Please design the pillar that holds a clamping plate over a quadcopter's battery plug. There are two per craft, 4,000 a year.

The clamping plate is 2 mm thick and its underside must sit 9.4 mm above the deck. An M3 x 6 button screw comes down through it. From below, an M3 x 10 comes up through 6 mm of deck plates. Both are on the pillar's axis, 10.4 mm from the craft's centre line.

Space is tight sideways: the plug's flank is 7.75 mm from the centre line and the body's side plate starts at 13.5 mm. A rubber pad squeezed on the plug pushes the clamping plate up with about 170 N, shared by the two pillars. Pilots pull the plug several times a day.

From the axis at 10.4 mm there is 2.65 mm to the plug and 3.1 mm to the side plate. A 5 mm round pillar therefore fits, with 0.15 mm to spare at the plug. A 5 mm hexagon would foul the plug with its corners unless it were turned just right.

I turn it from 6061-T6 aluminium bar, 9.4 mm long. Each pillar carries 85 N in tension. Around an M3 hole the section is π/4 x (5² - 3²) = 12.6 mm², so the stress is 7 MPa.

Each screw enters by 4 mm: 6 less 2 above, 10 less 6 below. Together they take 8 mm, so their tips stay 1.4 mm apart. Two blind threads with their drill points would not fit in this length, so the pillar is tapped right through, which is also one operation instead of two. A 0.3 mm chamfer breaks the edges at both ends.

The part in FreeCAD (millimetres):

```python
"""Plug post."""

import FreeCAD as App
import Part
from FreeCAD import Vector

BRIDGE_H = 9.4
POST_D, POST_THREAD, POST_DRILL = 5, 6.5, 8
d = POST_D
length = BRIDGE_H

post = Part.makeCylinder(d / 2, length)
post = post.makeChamfer(0.3, [e for e in post.Edges if isinstance(e.Curve, Part.Circle)])
for d, depth in ((3, min(POST_THREAD, length / 2)), (2.5, min(POST_DRILL, length / 2))):
    for z in (0, length - depth):
        post = post.cut(Part.makeCylinder(d / 2, depth, Vector(0, 0, z)))

result = post.removeSplitter()
Part.show(result)
```
